Four of these together carry a 15 g flight controller. They must keep the rotors' vibration, 220 Hz in hover, away from its gyroscope: no more than a third of the motion should get through.

Each damper joins two parallel plates, 1.5 mm thick, through a 6.8 mm hole in each on a common axis. You may set the gap between the plates anywhere from 6 to 10 mm. The next damper is 18 mm away, centre to centre. Beyond the plates there are 4 mm below, where thin leads also pass, and 3 mm above, of which solder pins take 1 mm over the edge of one damper.

It is fitted by hand without glue and must stay in through a crash. The craft flies outdoors in summer and winter. Quantity: 4,000 a year.

To pass less than a third at 220 Hz, the mount has to ring at about half that. Four springs of 1.5 N/mm under 15 g give √(6000 / 0.015) / 2π = 100 Hz, and 1 / (2.2² - 1) = 0.26 gets through. The stiffness is an estimate to be tested.

A solid rubber post would be too stiff, so this is a hollow ball, 9.5 mm across with a 0.6 mm wall, in Shore 30 A silicone, which stays soft in the cold. It sets the plates 7.5 mm apart.

At each end a 6.8 mm neck fills the plate's hole. Behind it sits an 8.4 mm head that catches 0.8 mm all round. The head tapers to 6.4 mm, so its tip enters the hole and the rest folds as it is pulled through. It stands 1.6 mm beyond the plate.

Both ends are open, so the warm moulding can be blown off its bulged core.

CAD program (build123d, mm):

```python
"""Damper. A hollow ball of Shore 30 A silicone, 1.5 N/mm. On four, the controller's 15 g ring at 100 Hz, and a quarter of the rotors' 220 Hz
in hover gets through. Each head is a cone whose tip enters the plate's hole, and folds up as it is pulled through."""

from build123d import *

DECK_T = 1.5
DAMPER_D = 9.5
DAMPER_H = 7.5
DAMPER_SHOULDER_D = 7.8
DAMPER_HEAD = (8.4, 1.6)
DAMPER_WALL, DAMPER_NECK_D, DAMPER_TIP_D = 0.6, 6.8, 6.4
DAMPER_BORE = DAMPER_NECK_D - 2 * DAMPER_WALL

neck, bore, head, shoulder = DAMPER_NECK_D / 2, DAMPER_BORE / 2, DAMPER_HEAD[0] / 2, DAMPER_SHOULDER_D / 2
seat, roof = DAMPER_H / 2, DAMPER_H / 2 - DAMPER_WALL
catch, end = seat + DECK_T, seat + DECK_T + DAMPER_HEAD[1]
half = [(shoulder, seat), (neck, seat), (neck, catch), (head, catch), (head, catch + 0.4), (DAMPER_TIP_D / 2, end), (bore, end), (bore, roof), (shoulder - 0.4, roof)]
with BuildPart() as damper:
    with BuildSketch(Plane.XZ):
        with BuildLine():
            for s in (1, -1):
                Polyline([(x, s * z) for x, z in half])
            for (x, z), r in ((half[0], DAMPER_D / 2), (half[-1], DAMPER_D / 2 - DAMPER_WALL)):
                ThreePointArc((x, z), (r, 0), (x, -z))
        make_face()
    revolve(axis=Axis.Z)

result = damper.part
```
